The slim leg of a measuring machine's bridge floats over a granite table on one round air pad, and this piece joins the pad's stud to the leg. With the table's surface and the leg's centre line as datum: the leg is an extruded tube of 180 x 90 mm with 4 mm walls that ends 27.5 mm up; its rear wall has two 6.6 mm holes at ±72 mm, 35.5 mm up, and midway between them a port 100 mm wide, open at the tube's end and reaching 107.5 mm up, by which the stud's lock nut is tightened on top of this piece; the pad is 80 mm across and 20 mm high, fed by a 4 mm tube that comes down at 72 mm to one side. An M12 x 1 stud on the centre line brings up to 1190 N, the leg travels at 400 mm/s, and production is 20 a year.

The load comes up through one stud, so the middle is a web 20 mm thick with the M12 x 1 thread through all of it. The tube stands on a shoulder round this web, and the load passes straight into its walls.

An extruded bore is never exact, so the plug inside it touches only one wall. Two M6 screws draw it against the rear wall. It stands 3 mm clear of the front and 1.5 mm clear of each side.

Below the shoulder a skirt covers the pad and stops 4 mm above the table. Its pocket is 83 mm deep from front to back, which leaves 1.5 mm before and behind the pad, and 166 mm long, so that the pad's fitting and tube lie beside it. A 13 mm hole lets the tube down.

The foot is milled from 6061-T6 from above and below, and its two M6 threads are drilled and tapped from the rear.

CAD program (CadQuery, mm):

```python
"""Leg foot. The tube stands on its shoulder, and its skirt hides the pad.

The origin is on the leg's centre line at the top of the web, 43.5 above the table; z points up and y to the rear.
"""

import math
import cadquery as cq

TABLE_H = 500
MOUNT_H = 125
TABLE_Z = MOUNT_H + TABLE_H
STUD_D = 12
SADDLE_ROOM = 23.5
SADDLE_WALL = 20
LEG_W = 180
LEG_D = 90
LEG_T = 4
LEG_Z0 = TABLE_Z + 27.5
LEG_AIR = (72, 0)
SOLE_GAP, PLUG_PLAY = 4, 3  # under the foot; of the plugs in the extruded bore
THREADS = {6: 1}


def block(length, width, z0, z1, r):
    return (
        cq.Workplane("XY", origin=(0, 0, z0))
        .box(length, width, z1 - z0, centered=(True, True, False))
        .edges("|Z")
        .fillet(r)
    )


def tapped(m, depth):
    """Blind threads, drilled three pitches deeper."""
    drill = round(m - THREADS[m] + 0.001, 1) / 2
    bottom = depth + 3 * THREADS[m]
    tip = bottom + drill / math.tan(math.radians(59))
    return (
        cq.Workplane("XY")
        .polyline([(0, 0), (m / 2, 0), (m / 2, -depth), (drill, -depth), (drill, -bottom), (0, -tip)])
        .close()
        .revolve(360, (0, 0), (0, 1))
    )


LEG_FOOT_Z = TABLE_Z + SADDLE_ROOM + SADDLE_WALL
PLUG_SCREWS = [(x, LEG_D / 2 - LEG_T, -8) for x in (-72, 72)]


def leg_plug():
    """Its screws draw it against the tube's inner side; it stands clear of the other three walls."""
    half, back = (LEG_W - PLUG_PLAY) / 2 - LEG_T, LEG_D / 2 - LEG_T
    return block(2 * half, 2 * back - PLUG_PLAY, -SADDLE_WALL, 0, 3).translate((0, PLUG_PLAY / 2, 0))


sole = SOLE_GAP - SADDLE_ROOM - SADDLE_WALL
foot_pocket = block(LEG_W - 14, LEG_D - 7, sole, -SADDLE_WALL, 10)

result = (
    block(LEG_W, LEG_D, sole, LEG_Z0 - LEG_FOOT_Z, LEG_T + 1)
    .union(leg_plug())
    .cut(foot_pocket)
)
for place in PLUG_SCREWS:
    result = result.cut(tapped(6, 14).translate(place))
result = (
    result
    .cut(cq.Workplane("XY").circle(STUD_D / 2).extrude(-SADDLE_WALL))
    .cut(cq.Workplane("XY").center(*LEG_AIR).circle(13 / 2).extrude(-SADDLE_WALL))
)
```
